An electronics enclosure stands on the low rail of an outdoor rover, and this part holds it there. Origin: the middle of the enclosure's back; u is level, v up.

- Enclosure: 300 x 200 mm, with M5 threads in its back at (±138, ±88).
- Rail: 45 mm high, its top at v = -100 and its outer face flush with the enclosure's back. M8 nuts can sit anywhere in its slot at v = -122.5.
- A 20 mm round spacer stands on that slot at u = +105 on one side of the machine and u = -105 on the other. One part must suit both.
- The cover film hangs 45 mm outside the rail's face.
- Load: 3.5 kg, centred 90 mm from the back, with 2 g jolts.
- Hands pass its edges when batteries are changed.
- Ten a year.

The enclosure's back and the rail's face are flush, so one flat sheet can bolt to both. I laser-cut it from 2 mm 5052-H32, which folds without cracking, and anodise it.

A jolt gives 70 N x 90 mm = 6.3 N m. Through the row of holes at the rail some 244 mm of sheet remains, so the stress is 39 MPa. Both upright edges are folded 25 mm toward the enclosure for stiffness. The folds stop 8 mm above the rail to clear it, and the web tapers below them to 300 mm.

Two M8 screws, 270 mm apart, hold it to the rail. Clearance holes of 22 mm at both u = ±105 let the same panel serve either side. A 240 x 150 mm window behind the enclosure saves weight. The sheet is 340 mm wide and rises 130 mm above the enclosure. A 0.3 mm chamfer takes the sharpness off its outline. Alone it would leave the four free corners of the folds as square points, and the upper two stand where hands pass, so all four are rounded to a 5 mm radius.

CAD program (build123d, mm):

```python
"""Box panel. Its face is z = 0, against the box and the low rail; both upright edges are folded toward the box."""

from build123d import *

SIDES = ENDS = BOTH = (-1, 1)
Y = Vector(0, 1, 0)
CLEAR = {3: 3.4, 4: 4.5, 5: 5.5, 6: 6.6, 8: 9}  # clearance holes for metric screws
SECTION = 45
HALF = SECTION / 2
SPACER_D = 20
PLATE_R = 10
BOX_L = 300
BOX_H = 200
BOX_Y = 105
PILLARS = (276, 176)
PANEL_T = 2
BEND_R = 3
PANEL_L, PANEL_TOP, PANEL_FLANGE, PANEL_STEP, PANEL_SCREWS = 340, 230, 25, 8, 270
PANEL_WINDOW = (240, 150)  # behind the box
PANEL_BREAK = 0.3  # chamfer on both edges of its outline, which a hand meets at a change of packs
PANEL_CORNER_R = 5  # on the folds' free corners, which would be square points there
PANEL_BOTTOM = -BOX_H / 2 - SECTION


def corners(size):
    """The four holes of a rectangular pattern."""
    return [(a * size[0] / 2, b * size[1] / 2) for a in BOTH for b in BOTH]


def panel_holes():
    """For the box, for the low rail, and for the film spacer that stands on the rail behind it."""
    on_rail = [(side * u, PANEL_BOTTOM + HALF, d) for side in SIDES for u, d in ((PANEL_SCREWS / 2, CLEAR[8]), (BOX_Y, SPACER_D + 2))]
    return [(u, v, CLEAR[5]) for u, v in corners(PILLARS)] + on_rail


def panel_window():
    with BuildSketch() as sketch:
        RectangleRounded(*PANEL_WINDOW, PLATE_R)
    return sketch.sketch


flat, step = PANEL_L / 2 - PANEL_T - BEND_R, -BOX_H / 2 + PANEL_STEP
with BuildPart() as part:
    with BuildSketch(Plane.XZ.offset(-step)):
        with Locations((0, PANEL_FLANGE - PANEL_T)):
            RectangleRounded(PANEL_L, 2 * PANEL_FLANGE, BEND_R + PANEL_T)
            RectangleRounded(PANEL_L - 2 * PANEL_T, 2 * (PANEL_FLANGE - PANEL_T), BEND_R, mode=Mode.SUBTRACT)
            Rectangle(PANEL_L, 2 * PANEL_FLANGE, align=(Align.CENTER, Align.MIN), mode=Mode.SUBTRACT)
    extrude(amount=PANEL_TOP - step, dir=Y)
    fillet(part.edges().filter_by(Axis.X).group_by(Axis.Z)[-1], PANEL_CORNER_R)
    with BuildSketch():
        Polygon((-flat + PANEL_STEP, step), (-BOX_L / 2, PANEL_BOTTOM), (BOX_L / 2, PANEL_BOTTOM), (flat - PANEL_STEP, step), align=None)
    extrude(amount=-PANEL_T)
    rim = part.faces().filter_by(GeomType.PLANE).sort_by(SortBy.AREA)[:-6]  # all but the two sides of web and flanges
    chamfer([edge for edge in rim.edges() if edge.length > BEND_R], PANEL_BREAK)
    for x, y, d in panel_holes():
        with Locations((x, y)):
            Hole(d / 2)
    extrude(panel_window(), -PANEL_T, mode=Mode.SUBTRACT)

result = part.part
```
